Each swinging blade of a mower's cutting disc needs a pivot that also fastens it. From the mounting face on the disc's underside, an M4 brass insert, 5 mm across and 6 mm long, goes up into the plastic. The blade lies below that face; it is 0.61 mm thick, with a 6.3 mm hole, and must swing freely all round. The disc turns at 2,500 rpm with the pivot 86 mm from its axis, so the blade pulls outward with about 16 N, and now and then it strikes a stone. Owners change blades themselves, from below, with a common hand tool, in wet grass and dirt. Yearly need: 90,000.

The screw must be tight while the blade stays loose, so a shoulder does the spacing. It is 6 mm across, which leaves 0.3 mm of play in the blade's hole. Its length of 1.11 mm leaves 0.5 mm over the blade's thickness. The shoulder is wider than the 5 mm insert and seats on it, so the clamp never reaches the blade.

The head is 11 mm across and 3 mm high, with a chamfered rim, and covers the hole well. A 3 mm hexagon socket, 2 mm deep, takes an ordinary key.

A relief 3.1 mm across and 1.1 mm long under the shoulder lets it seat fully. The M4 thread then runs on to 7 mm from the shoulder, through the whole insert.

At 90,000 a year it is cold-headed from 23MnB4 and its thread is rolled. It is hardened to about 30 HRC for the stone strikes, and zinc-plated.

The part in build123d (millimetres):

```python
"""Blade screw. Its shoulder seats on the insert. The locking patch on its thread is left off

z = 0 is the head's face under the blade; the disc's mounting face lies at z = 1.11, and the thread points up into the disc.
"""

import math
from build123d import *

BLADE_T = 0.61


def tan(degrees):
    return math.tan(math.radians(degrees))


def polar(r, degrees):
    return r * math.cos(math.radians(degrees)), r * math.sin(math.radians(degrees))


def around(r, count, first=0):
    return [polar(r, first + k * 360 / count) for k in range(count)]


BLADE_PLAY = 0.5
SHOULDER_D = 6
NECK_D = 3.1
RELIEF = 1.1
DISC_SEAT = BLADE_T + BLADE_PLAY
BLADE_SCREW = [(0, -3), (4.9, -3), (5.5, -2.4), (5.5, 0), (SHOULDER_D / 2, 0), (SHOULDER_D / 2, DISC_SEAT), (NECK_D / 2, DISC_SEAT), (NECK_D / 2, DISC_SEAT + RELIEF),
    (2, DISC_SEAT + RELIEF), (2, DISC_SEAT + 6.5), (1.6, DISC_SEAT + 7), (0, DISC_SEAT + 7)]


def section(corners, inset=0.0, z=0.0):
    """A sketch at height z: a polygon with round corners, moved inward by inset."""
    p = [Vector(c[0], c[1], z) for c in corners]
    hand = math.copysign(1, sum(a.X * b.Y - b.X * a.Y for a, b in zip(p, p[1:] + p[:1])))
    edges, ends = [], []
    for k, corner in enumerate(corners):
        a, b = (p[k] - p[k - 1]).normalized(), (p[(k + 1) % len(p)] - p[k]).normalized()
        at = p[k] + Vector(-a.Y - b.Y, a.X + b.X) * (hand * inset / (1 + a.dot(b)))
        r = max(corner[2] - inset * hand * math.copysign(1, a.cross(b).Z), 0.3) if len(corner) > 2 and corner[2] else 0
        half_turn = math.acos(a.dot(b)) / 2
        ends.append((at - a * r * math.tan(half_turn), at + (b - a).normalized() * r * (1 / math.cos(half_turn) - 1), at + b * r * math.tan(half_turn)))
    for (start, mid, end), following in zip(ends, ends[1:] + ends[:1]):
        if (end - start).length:
            edges.append(Edge.make_three_point_arc(start, mid, end))
        edges.append(Edge.make_line(end, following[0]))
    return Face(Wire(edges))


def prism(corners, z0, z1, inset=0.0, draft=1.0):
    """A sketch extruded from z0 to z1, narrowing by its draft on the way."""
    if not draft:
        return Solid.extrude(section(corners, inset, z0), (0, 0, z1 - z0))
    return Solid.make_loft([section(corners, inset, z0).outer_wire(), section(corners, inset + abs(z1 - z0) * tan(draft), z1).outer_wire()], True)


def half_section(*corners):
    """A sketch in the XZ plane, as (r, z) or (r, z, radius), to revolve about Z."""
    return Plane.XZ * section(corners)


def cut(*tools):
    add(tools, mode=Mode.SUBTRACT)


with BuildPart() as screw:
    revolve(half_section(*BLADE_SCREW), Axis.Z)
    cut(prism(around(3 / math.sqrt(3), 6), -3, -1, draft=0))  # hexagon socket 3

result = screw.part
```
